Two of these side by side turn a mower's deck-lift shaft when an actuator pushes them.

Datum: the shaft's axis.
- Shaft: steel tube, 35 mm outside diameter.
- The actuator's 10 mm pin acts 80 mm from the axis. It passes through both levers, with the 20 mm rod between them.
- Together they take 1,500 N, 1,800 N at peak. The push is up to 39 degrees off square to the arm.
- When the deck hits a bump, the shaft must be free to turn on by at least 12 degrees in the lifting direction while the rod stands still. It then drops back onto the pin.
- A hood leaves a radius of 105 mm round the shaft.
- Wet grass and dust; 1,000 a year.

The free turn settles the shape. Instead of a round hole, the pin gets a slot square to the arm. With 20 mm of pin travel at 80 mm radius, the shaft can turn on by atan(20/80) = 14 degrees. The slot is 30 mm long and 10.4 mm wide, so the pin slides without binding.

Each lever carries up to 900 N. Just above the shaft's hole the arm is 51 mm wide, and 900 N × 62 mm over its 2,640 mm³ section modulus gives 21 MPa in 6 mm S235. Nearly 9 mm of metal stays round the slot. The outline is a band drawn round three circles, and its furthest point lies 96.5 mm from the axis, inside the hood's limit.

It is a flat laser-cut part. The 35.4 mm hole slips over the shaft for welding.

CAD program (OpenSCAD, mm):

```openscad
// Lift lever.

$fn = 96;

LINK_T = 6;
CRANK = 80;
TORQUE_TUBE_D = 35;
FLOAT = 20;
CLEVIS_PIN = 10;

// A slot along x, centred, measured over its round ends.
module slot_overall(length, width) {
    hull()
        for (side = [-1, 1])
            translate([side * (length - width) / 2, 0])
                circle(d = width);
}

// The outline of a band pulled tight round the circles.
module outline() {
    hull() {
        circle(r = 26);
        for (x = [0, FLOAT])
            translate([x, CRANK])
                circle(r = 14);
    }
}

module lever() {
    linear_extrude(height = LINK_T, center = true)
        difference() {
            outline();
            circle(d = TORQUE_TUBE_D + 0.4);
            translate([FLOAT / 2, CRANK])
                slot_overall(FLOAT + CLEVIS_PIN, CLEVIS_PIN + 0.4);
        }
}

lever();
```
